An electrician on the floor needs to see whether a switch box under the roof is on or off. The pointer for this sits outside the box's end wall on a shaft that turns 30° between the two positions. The shaft offers a flange 36 mm in diameter, 4.7 mm off the wall, with a central spigot 10 mm in diameter and 2 mm high. Two M4 threads lie in the flange at 13 mm radius, on a diameter 26° counterclockwise, seen from outside, from the direction in which the pointer should point. The tip should move at least 25 mm between ON and OFF. It carries no load but its own weight, in a dry indoor hall, and 1,500 are made a year.

What matters here is a direction that can be read from a distance. The shape is a round plate drawn out to a single point, like a drop, so it can't be read backwards as a plain bar could.

The round part has a 25 mm radius and hides the 36 mm flange. Its flanks leave the circle as tangents and meet at a tip about 50 mm from the centre. Over 30° that tip moves 2 x 50 x sin 15° = 26 mm. A 1.5 mm radius takes the sharpness off it.

A 10.2 mm hole fits over the spigot and centres the plate. The two screw holes are 4.5 mm, loose enough that they don't fight the spigot. As the sheet is 2 mm thick, the spigot ends level with its face.

With no load to carry, DC01 sheet is enough. It is laser-cut, with no bend and no tool, then tumbled and zinc-plated.

CAD program (CadQuery, mm):

```python
"""Pointer."""

from math import atan2, cos, degrees, radians, sin
import cadquery as cq

PLAY = 0.2
POINTER_T, POINTER_R, POINTER_TIP, POINTER_SCREW_R, POINTER_SCREW_ANGLE = 2, 25, 52, 13, 116
HUB_SPIGOT = 10


def polar(r, angle):
    return (r * cos(radians(angle)), r * sin(radians(angle)))


POINTER_SCREWS = [polar(side * POINTER_SCREW_R, POINTER_SCREW_ANGLE) for side in (-1, 1)]

flank = degrees(atan2(POINTER_R, (POINTER_TIP**2 - POINTER_R**2) ** 0.5))
pointer = (
    cq.Workplane("XY")
    .moveTo(*polar(POINTER_R, -flank))
    .threePointArc((0, POINTER_R), polar(POINTER_R, 180 + flank))
    .lineTo(0, -POINTER_TIP)
    .close()
    .extrude(POINTER_T)
    .edges("|Z")
    .edges("<Y")
    .fillet(1.5)
    .faces(">Z")
    .workplane(origin=(0, 0, 0))
    .hole(HUB_SPIGOT + PLAY)
    .pushPoints(POINTER_SCREWS)
    .hole(4.5)
)

result = pointer
```
